A turntable rises and sinks through a round hole, 592 mm in diameter, in a robot's 3 mm top cover, and no gap wide enough for a finger (4 mm) may open between them at any height. This piece surrounds the 580 mm carrier disc and travels with it, held by four brackets under the disc's rim. With the disc's underside as z = 0, the cover lies at z = 38 to 41 when the lift is on its lower stop and at z = -24 to -21 on its upper stop; a plate turns above z = 44 and frame webs come up to z = -31. It carries no load but a hand's push, and 300 are made a year.

The gap must stay closed at every height, so the piece is a smooth hoop with no steps or holes. It is 67 mm high, from z = -26 to 41. On the lower stop its top edge is flush with the cover; on the upper stop it still reaches 2 mm below the cover. It stays 3 mm under the turning plate and 5 mm above the webs.

The inside diameter is 581 mm, which slips over the disc with 0.5 mm all round. A 2 mm wall makes it 585 mm outside and leaves 3.5 mm to the cover's hole.

I cut a strip of 5052 sheet about 1.83 m long, roll it and weld its single seam. A tube of this diameter would have to be turned from a costly blank, and a spun ring would need a former.

CAD program (CadQuery, mm):

```python
"""Guard. A smooth hoop round carrier and slewing ring that never leaves the hole in the top sheet, so that no slot opens there for a finger

Here z = 0 lies on the hoop's lower edge, 26 below the underside of the carrier disc.
"""

import cadquery as cq

SKIN = 2  # aluminium sheet of the covers
GUARD_D = 581
GUARD_Z = (189, 256)  # its edges above the floor, at the bottom of the lift's stroke


def ring(inner, outer, height):
    return cq.Workplane("XY").circle(outer / 2).circle(inner / 2).extrude(height)


GUARD_SEAM = 0.2

guard = ring(GUARD_D, GUARD_D + 2 * SKIN, GUARD_Z[1] - GUARD_Z[0]).cut(
    cq.Workplane("XY", origin=(GUARD_D / 2, 0, 0))  # welded shut
    .box(4 * SKIN, GUARD_SEAM, GUARD_Z[1], centered=(True, True, False))
)

result = guard
```
